- Inside a laser cutting head, a lens in a round cell moves along the beam to shift the focus. This arm links the cell to a slider on a guide outside the bore. Distances are from the beam's axis.
- Cell: 62 mm in diameter in a bore of 64, which it must never touch. It offers a flat 11 wide and 40 high, at 30.5.
- Slider: flat back at 60.
- Between them the arm passes the head's wall, from 32 to 50, in a slot 12 wide and 35 high with round ends.
- Travel: 8.5 up and 8.5 down from the slot's middle. The slot's ends are the only stops.
- The actuator pushes with up to 40 N, also against a stop.
- The lens must stay centred on the beam.
- Clean, closed space with stray laser light. 100 a year.

The arm's length places the lens. It spans from the cell's flat at 30.5 to the slider at 60, so it is 29.5 mm long with two flat, parallel ends, milled from a block of 6061-T6. An error here would move the lens off the beam and use up the 1 mm between cell and bore.

Its section is 18 high and 10 wide. In the slot of 35 x 12 that leaves 17 of travel, the 8.5 each way asked for, and 1 mm of air on either side.

Top and bottom are fully rounded, like the slot's ends. Square corners would strike the slot's 6 mm radius 2.7 early at each end and cut the travel to 5.8 each way.

Two 3.4 holes, 8 apart, run the whole length. Long M3 screws from the slider pass through them into the cell and clamp all three together; two of them keep the cell from turning.

CAD program (CadQuery, mm):

```python
"""Focus arm. Reaches through the slot in the head's wall, whose ends stop it.

x runs outward from the beam's axis, z up from the nozzle's tip; the slot's middle lies at z = 406. Drawn at mid-travel.
"""

import cadquery as cq

CLEAR = {3: 3.4, 4: 4.5, 5: 5.5, 6: 6.6, 8: 9, 10: 11, 12: 13.5, 14: 15.5, 16: 17.5, 24: 26}  # ISO 273 medium


def about(middle, size):
    return middle - size / 2, middle + size / 2


HEAD_HALF = 50
FOCUS_ARM_Z = 406
FOCUS_ARM, FOCUS_ARM_SCREWS, CELL_FLAT = (18, 10), [(0, z) for z in about(FOCUS_ARM_Z, 8)], 30.5
FOCUS_SLIDER_X = (HEAD_HALF + 10, HEAD_HALF + 23)

span = (CELL_FLAT, FOCUS_SLIDER_X[0])
arm = (
    cq.Workplane("YZ", origin=(span[0], 0, 0))
    .pushPoints([(0, FOCUS_ARM_Z)])
    .slot2D(*FOCUS_ARM, angle=90)
    .pushPoints(FOCUS_ARM_SCREWS)
    .circle(CLEAR[3] / 2)
    .extrude(span[1] - span[0])
)

result = arm
```
